- Closes the slot of a pneumatic barrel from inside, while a web travelling in the slot parts it from its seat.
- Heights are from the bore's axis. Barrel: 431 long, bore 25, slot 4 wide, flat seat 7.2 wide at 12.15.
- Magnet strips 5.6 either side of the slot's middle must hold it to the seat.
- Web: 40 long, over a tunnel 8 wide with its roof at 8.6. The piston's ramps start 46 from its middle.
- Seals rub its underside at 3 m/s. Pressure is 8 bar outside the two seals and none between them.
- Each barrel end has a notch 7.4 wide and 5 long, open upward. An O-ring of 26.1 outside diameter is pushed in there below the band.
- A 2.5 mm screw point, 8.7 from each barrel end, clamps it to a flat at height 12. It must be drawn taut first.
- -10 to +80 °C; 2,000 a year.

Pressure bends the band across the slot: at 0.15 mm thick, 0.75 x 0.8 x (4/0.15)² = 427 MPa. That calls for hardened strip, and 420 stainless is also magnetic, so the magnets can hold it. The same thickness follows a 60 mm radius under the web at 250 MPa. The two stresses don't add, since there is no pressure where it dips. The dip is 3.9 mm at 9°, which leaves 0.35 mm to the tunnel's roof at the middle of the web, and about 0.25 mm at its ends, where the 60 mm bends have already begun to rise.

It is 7 mm wide, so 1.5 mm rests on each side of the slot. The seals would catch on a full edge, so both edges are ground at 5° from below, down to a land of 0.05 mm.

The strip is cut to length and each end is curled upward through 135° at 2.5 mm radius. The O-ring then meets a smooth bend instead of a cut edge, and a blade in the curl can pull the band taut. The curls stop 1 mm inside the barrel.

CAD program (build123d, mm):

```python
"""Short inner band. x = 0 at the barrel's middle, z = 0 on the bore's axis; drawn with the piston 9 mm off the middle, toward +x."""

import math
from build123d import *

STROKE, SHORT_STROKE = 300, 275
DEAD_LENGTH = 100  # end face to the middle of the carrier at the end of the stroke
CAP_LENGTH = 22
BARREL_LENGTH = STROKE + 2 * (DEAD_LENGTH - CAP_LENGTH)
SHORT_LENGTH = SHORT_STROKE + 2 * (DEAD_LENGTH - CAP_LENGTH)
BAND = 0.15  # thickness
BAND_RADIUS = 60
INNER_WIDTH = 7
INNER_Z = 12
INNER_RISE, INNER_ANGLE, INNER_FOOT = -3.9, 9, 46  # dip under the web
BEVEL_ANGLE, BEVEL_LAND = 5, 0.05  # ground edges of the inner band
HOOK_X, HOOK_RADIUS, HOOK_ANGLE = -1, 2.5, 135
OFF_MIDDLE = {BARREL_LENGTH: 4, SHORT_LENGTH: 9}


def outline(corners):
    """A face through corners (u, v) or (u, v, radius)."""
    area = sum(a[0] * b[1] - b[0] * a[1] for a, b in zip(corners, corners[1:] + corners[:1]))
    with BuildSketch() as sketch:
        Polygon(*[c[:2] for c in (corners if area > 0 else corners[::-1])], align=None)
        for u, v, *radius in corners:
            if radius:
                fillet(sketch.vertices().sort_by_distance((u, v, 0))[0], radius[0])
    return sketch.sketch


def flipped(corners):
    return [(-u, *rest) for u, *rest in corners[::-1]]


def symmetric(half):
    return outline(half + flipped(half))


def band_corners(end, level, rise, angle, foot, shift):
    """A band's underside as (x, z): flat on the barrel, and led round the web where the piston stands."""
    crest = foot - abs(rise) / math.tan(math.radians(angle))
    return [(-end, level), (shift - foot, level), (shift - crest, level + rise), (shift + crest, level + rise), (shift + foot, level), (end, level)]


def inner_corners(length):
    return band_corners(length / 2 + HOOK_X - HOOK_RADIUS, INNER_Z, INNER_RISE, INNER_ANGLE, INNER_FOOT, OFF_MIDDLE[length])


length = SHORT_LENGTH

# the edges are ground from the seals' side only
edge, top, corners = INNER_WIDTH / 2, INNER_Z + BAND, inner_corners(length)
bevel = (BAND - BEVEL_LAND) / math.tan(math.radians(BEVEL_ANGLE))
section = symmetric([(edge - bevel, INNER_Z), (edge, top - BEVEL_LAND), (edge, top)])
with BuildPart() as hooked:
    revolve(Plane.YZ * section, Axis((0, 0, INNER_Z + HOOK_RADIUS), (0, -1, 0)), HOOK_ANGLE)
with BuildPart() as strip:
    with BuildLine(Plane.XZ) as path:
        FilletPolyline(*corners, radius=BAND_RADIUS)
    sweep(Plane.YZ.offset(corners[0][0]) * section, path.line)
    with PolarLocations(corners[-1][0], 2):
        add(hooked.part)

result = strip.part
```
